- Base of a power module: carries 140 W from a soldered ceramic circuit into a flat, greased heat sink.
- Datum: plate centre, top face.
- The circuit's copper backing, 51 × 14 mm, is soldered to the top, centred 4.5 mm along the length. Cooling after soldering is expected to draw the plate 0.1 to 0.15 mm hollow underneath.
- Two bushes at ±40 mm: straight-knurled spigots 7.6 mm over the crests press in from above, up to 9.7 mm shoulders. Each passes 5 kN of bolt load.
- Plastic housing: recess 90.6 × 19 mm with 1 mm corners, 2.5 mm deep from the top face. Its rim must not touch the sink.
- The whole module may weigh 130 g; everything but this plate takes about 70 g.
- 100,000 a year.

Heat and solder point to oxygen-free copper, nickel plated. I make it 90.2 × 18.6 mm, which leaves 0.2 mm all round in the housing.

At 3 mm thick it stands 0.5 mm below the rim in the middle and still about 0.25 mm at the ends. It weighs some 41 g; twice the thickness would break the mass limit.

The top stays flat for the solder. The underside is an arc, 0.2 mm convex between the bolts, because a flat one would end up hollow under the chips. After the expected 0.1 to 0.15 mm of bow a little crown remains, and the bolts pull that flat.

Blanking and coining give the outline, the crown and the 0.5 mm rounded lower edge in a press. The 7.5 mm holes are opened and reamed afterwards, since the press fit has only 0.1 mm of interference. The shoulders then bear on about 30 mm² each, 168 MPa. Soldering can leave plain oxygen-free copper soft, yielding near 70 MPa, so the shoulders would sink in and the bolts lose load. The strip must therefore be ordered half hard in the silver-bearing oxygen-free grade, which yields at about 250 MPa and keeps its temper through soft soldering.

CAD program (build123d, mm):

```python
"""Baseplate. The origin is at the plate's centre, at the lowest point of the underside; the datum, the top face, is at z = 3."""

from build123d import *

CASE_L = 92.5
HOLE_PITCH = 80
HOLES = [(-HOLE_PITCH / 2, 0), (HOLE_PITCH / 2, 0)]
PLATE_L, PLATE_W, PLATE_R, PLATE_EDGE_R = 90.2, 18.6, 0.8, 0.5
PLATE_T = 3
CROWN = 0.2  # between the bolts: soldering the ceramic on takes back 0.1 to 0.15, the bolts the rest
BUSH_D = 7.5


def crowned_plate():
    """The baseplate before it is drilled: flat on top, convex toward the heat sink."""
    radius = HOLE_PITCH ** 2 / (8 * CROWN)
    end_z = CROWN * (CASE_L / HOLE_PITCH) ** 2
    with BuildPart(mode=Mode.PRIVATE) as plate:
        with BuildSketch():
            RectangleRounded(PLATE_L, PLATE_W, PLATE_R)
        extrude(amount=PLATE_T)
        with BuildSketch(Plane.XZ):
            with BuildLine():
                arc = RadiusArc((CASE_L / 2, end_z), (-CASE_L / 2, end_z), radius)
                Polyline(arc @ 1, (-CASE_L / 2, PLATE_T), (CASE_L / 2, PLATE_T), arc @ 0)
            make_face()
        extrude(amount=PLATE_W, both=True, mode=Mode.INTERSECT)
        fillet(plate.faces().sort_by(Axis.Z)[0].edges(), PLATE_EDGE_R)
    return plate.part


with BuildPart() as plate:
    add(crowned_plate())
    with Locations(*HOLES):
        Hole(BUSH_D / 2)

result = plate.part
```
